- 3,600 a year: 18 in each rock crawler chassis, one at each end of its eight suspension links and its drag link.
- The link's eye has a 3.0 mm bore and is 1.5 mm thick. It must turn freely and swing at least 20° from square.
- An M1.4 screw runs through the ball's axis; at metal mounts it clamps the ball with about 143 N. Some balls sit between two milled faces 5.24 mm apart.
- The ball goes into the eye from one side. Once clamped, the eye must not come off the open end.
- Rubber rings of 2 mm bore and 1 mm cord sit on both sides of the eye, centred 1.7 mm from the ball's middle.
- Load: up to 10 N across the axis at the ball's middle, with grit and damp.

At this number the ball should leave the lathe finished, so it is free-cutting brass: drilled, formed with one tool and parted off. Nickel plating protects it from damp.

The sphere is 2.95 mm, with 0.05 mm of play in the eye, and the whole is 5.2 mm long to fit between the milled faces. One end has a 2.8 mm foot that passes the eye; the other has a 3.6 mm flange that cannot.

The neck is 2.1 mm, which grips the rubber rings lightly. At 24° of swing the eye's edge is 1.5 cos 24° - 0.75 sin 24° = 1.07 mm from the axis, just outside the neck's 1.05 mm radius. Around the 1.45 mm bore the neck keeps 1.8 mm², so the clamp stresses it to 79 MPa.

A 10 N pull tips the ball with 10 x 2.6 = 26 N mm. Lifting the clamped foot takes 143 x 1.4 = 200 N mm.

CAD program (CadQuery, mm):

```python
"""Pivot ball."""

import math

import cadquery as cq

BALL_D, BALL_W, BALL_NECK_D, BALL_FLANGE_T, BALL_BORE = 2.95, 5.2, 2.1, 0.4, 1.45
BALL_FOOT_D, BALL_FLANGE_D = 2.8, 3.6  # the foot passes the eye and stands on the mount; the flange doesn't, and keeps the eye on
BALL_COVE_R = 0.5
neck_d = BALL_NECK_D

# centre of the cove, and where the cove meets the ball
cove_x = neck_d / 2 + BALL_COVE_R
cove_z = math.sqrt((BALL_D / 2 + BALL_COVE_R) ** 2 - cove_x**2)
k = (BALL_D / 2) / (BALL_D / 2 + BALL_COVE_R)
ball_x, ball_z = k * cove_x, k * cove_z

ball = (
    cq.Workplane("XZ")
    .moveTo(BALL_BORE / 2, -BALL_W / 2)
    .lineTo(BALL_FOOT_D / 2, -BALL_W / 2)
    .lineTo(BALL_FOOT_D / 2, -BALL_W / 2 + BALL_FLANGE_T)
    .lineTo(neck_d / 2, -BALL_W / 2 + BALL_FLANGE_T)
    .lineTo(neck_d / 2, -cove_z)
    .tangentArcPoint((ball_x, -ball_z), relative=False)
    .threePointArc((BALL_D / 2, 0), (ball_x, ball_z))
    .tangentArcPoint((neck_d / 2, cove_z), relative=False)
    .lineTo(neck_d / 2, BALL_W / 2 - BALL_FLANGE_T)
    .lineTo(BALL_FLANGE_D / 2, BALL_W / 2 - BALL_FLANGE_T)
    .lineTo(BALL_FLANGE_D / 2, BALL_W / 2)
    .lineTo(BALL_BORE / 2, BALL_W / 2)
    .close()
    .revolve(360, (0, 0), (0, 1))
)

result = ball
```
